A folding table in a boat's cabin has a plywood top 520 by 400 mm and 15 mm thick. Cups must not slide off when the boat rolls, and the cut edge of the plywood must stay dry. This part edges one 520 mm side, and similar edging on the 400 mm sides meets it at the corners. Taking the top's underside as datum, nothing may stand below it, because folding brackets lie there. The table folds against the wall and is wiped down often. Two go on each table, 60 a year.

The edging has to cover 15 mm of plywood and stand up as a low fence. Flat bar does both: 3 by 22 mm in 6063-T6, flush with the underside, so 7 mm rises above the table. That stops a cup, yet an arm can rest across it, because its upper edges are rounded.

Both ends are sawn at 45°. The inner edge is then 520 mm, exactly the plywood, and the outer edge 526 mm as sawn, so the corners close with no end grain and no square bar end showing.

It is bonded along its whole length, which also seals the plywood, so it needs no holes. A stock section and two saw cuts alone would leave every edge sharp where arms rest and hands wipe, and the mitres would meet in pointed metal corners that can hurt someone when the boat rolls. So the saw burrs are filed off, and both long upper edges and the lower outer one are rounded to 1 mm. The table's four outer corners are rounded to 3 mm after bonding, when both bars can be filed as one, and the fresh edges that this leaves above and below to 1 mm as well; the program shows the bar in that finished state. The 3 mm round is centred on the plywood's own corner, so 3 mm of metal still covers it. The designer of the edging on the 400 mm sides is asked for the same rounds, so that no sharp step is left at the mitres.

CAD program (FreeCAD, mm):

```python
"""Long rim.

The section is centred on the X axis: the table top's underside lies at Z = -11, and its plywood edge at Y = -1.5.
"""

from math import radians, cos, sin
import FreeCAD as App
import Part
from FreeCAD import Vector

TABLE_L = 520
TABLE_RIM = (3, 22)
TABLE_EDGE_R, TABLE_CORNER_R = 1, 3  # arms rest on the edges, and people may fall against the corners

length = TABLE_L + TABLE_RIM[0]
w, h = TABLE_RIM


def corner_point(x, angle):
    """The point at an angle on the table's rounded corner whose centre is at x."""
    a = radians(angle)
    return Vector(x + TABLE_CORNER_R * cos(a), w / 2 - TABLE_CORNER_R + TABLE_CORNER_R * sin(a), -h / 2)


# both ends are mitred at 45 degrees; the long edge lies on +Y
inner_start = Vector(w / 2, -w / 2, -h / 2)
inner_end = Vector(length - w / 2, -w / 2, -h / 2)
x_start = TABLE_CORNER_R - w / 2
x_end = length + w / 2 - TABLE_CORNER_R

outline = Part.Wire([
    Part.LineSegment(inner_start, inner_end).toShape(),
    Part.LineSegment(inner_end, corner_point(x_end, 45)).toShape(),
    Part.Arc(corner_point(x_end, 45), corner_point(x_end, 67.5), corner_point(x_end, 90)).toShape(),
    Part.LineSegment(corner_point(x_end, 90), corner_point(x_start, 90)).toShape(),
    Part.Arc(corner_point(x_start, 90), corner_point(x_start, 112.5), corner_point(x_start, 135)).toShape(),
    Part.LineSegment(corner_point(x_start, 135), inner_start).toShape(),
])
stock = Part.Face(outline).extrude(Vector(0, 0, h))

long_edges = [e for e in stock.Edges
              if e.Length > TABLE_L / 2 and max(e.CenterOfMass.y, e.CenterOfMass.z) > 0]  # all but the lower inner one
corner_edges = [e for e in stock.Edges if isinstance(e.Curve, Part.Circle)]

result = stock.makeFillet(TABLE_EDGE_R, long_edges + corner_edges)
Part.show(result)
```
